The outer door of a glovebox's vacuum lock is balanced by a gas spring. This part holds the spring's upper end above the lock.

Positions are from the lock's level axis and the plane of its outer mouth.

- It stands on the lock, a stainless 304 tube 396 mm outside with a 3 mm wall. A ring 424 mm across surrounds the last 22 mm before the mouth and tapers to the tube at 32 mm; its weld takes 3 mm more.
- It carries an arm plate, 12 mm thick, on an upright flat face 222 mm behind the axis, from 456 to 506 mm above it. The plate lies 18 to 30 mm inboard of the mouth.
- The spring pushes up with 250 N, up to 14° backward, 27 mm outside the mouth and 263 mm behind the axis.
- The door sweeps past, so nothing may cross the mouth plane.
- Indoor air; 300 a year.

A square tube gives the arm its flat face and needs only a saw and a mill. I use 40 x 40 x 2 mm in 304, the lock's own steel, so that it can be welded straight to the lock, and paint it grey.

Strength does not decide the size. The spring acts 59 mm outboard of the post's middle and 61 mm behind it: 250 N x (59 + 61) mm / 3670 mm³ = 8 MPa. The wide foot matters more, since it spreads the pull over the lock's thin wall.

The foot is coped to the lock's 198 mm radius. From 35 mm inboard of the mouth the cope steps out to 212 mm, so that the post fits over the ring and its weld. Each cope is milled from its own side, about half way through.

The post ends 507 mm above the axis, just over the arm. Its outer face stays 12 mm inboard of the mouth, clear of the door. The open top takes a standard tube plug.

CAD program (CadQuery, mm):

```python
"""Spring post.

x runs toward the lock's mouth, y backward and z up. The origin is on the post's middle line, level with
the lock's axis: 32 mm inboard of the mouth and 202 mm behind the axis.
The places listed below are measured in the whole glovebox.
"""

import cadquery as cq

LOCK_Y = 490
LOCK_Z = 1238
LOCK_OD = 396
LOCK_OUT = 1206
DOOR_D = 424
RING_L = 32
POST, POST_WALL, POST_X, POST_Y, POST_TOP = 40, 2, 1174, 692, 1748


def box_tube(w, h, wall, z0, z1):
    plane = cq.Workplane("XY", origin=(0, 0, z0))
    outer = plane.rect(w, h).extrude(z1 - z0).edges("|Z").fillet(wall + 1)
    inner = plane.rect(w - 2 * wall, h - 2 * wall).extrude(z1 - z0).edges("|Z").fillet(1)
    return outer.cut(inner)


POST_STEP = LOCK_OUT - RING_L - POST_X - 3

part = box_tube(POST, POST, POST_WALL, 8, POST_TOP - LOCK_Z - 3)
for d, start in ((LOCK_OD, -POST), (DOOR_D, POST_STEP)):
    part = part.cut(
        cq.Workplane("YZ", origin=(start, LOCK_Y - POST_Y, 0)).circle(d / 2).extrude(POST - start)
    )

result = part
```
